Two plates form the hub of a drone frame. This part holds them apart beside the legs and under the electronics.

- The plates' inner faces are 44 mm apart.
- An M3 screw comes through each plate and reaches 6 mm into the part, on its axis.
- Beside eight of the twelve positions a round boss, 27.9 mm in diameter, stands 15 mm up from the lower plate. Its axis is 18.1 mm from the part's axis.
- In a 5 g landing at 33 kg each of four legs takes 405 N, shared by two of these parts: 202 N along each.
- The frame shakes in flight and works outdoors.
- Twelve go into each frame, so 2,400 are needed a year.

Thread and room decide the diameter here, not strength. I use 6.35 mm round bar in 6061-T6 and leave its outside as drawn, so that only the ends and threads are cut. It keeps 1.7 mm of wall round an M3 thread and clears the boss by about 1 mm. An 8 mm bar would clear it by less than 0.2 mm.

The part is turned to 44 mm long, with 0.3 mm chamfers. Each end has 7.5 mm of thread in a hole drilled 10 mm deep, so a screw that reaches 6 mm in never meets the thread's end. The two holes leave 24 mm of solid bar between them.

At the thread the section is about 25 mm², so 202 N gives only 8 MPa. The length matters more, as it must match the other parts that hold the same plates apart.

The model, in CadQuery:

```python
"""Spacer post."""

import cadquery as cq

M25, M3, M4, M6 = 2.5, 3, 4, 6
PITCH = {M25: 0.45, M3: 0.5, M4: 0.7, M6: 1}
THREAD_DEPTH, DRILL_DEPTH = 7.5, 10
HUB_H = 44
POST_D = 6.35  # bar as drawn


def tapped(wp, d, depth=THREAD_DEPTH, drilled=DRILL_DEPTH):
    """A blind tapped hole, down from each current location."""
    return wp.cboreHole(d - PITCH[d], d, depth, drilled)


post = (
    cq.Workplane("XY")
    .circle(POST_D / 2)
    .extrude(HUB_H)
    .edges("%CIRCLE")
    .chamfer(0.3)
)
post = tapped(post.faces(">Z").workplane(origin=(0, 0, HUB_H)), M3)
post = tapped(post.faces("<Z").workplane(origin=(0, 0, 0)), M3)

result = post
```
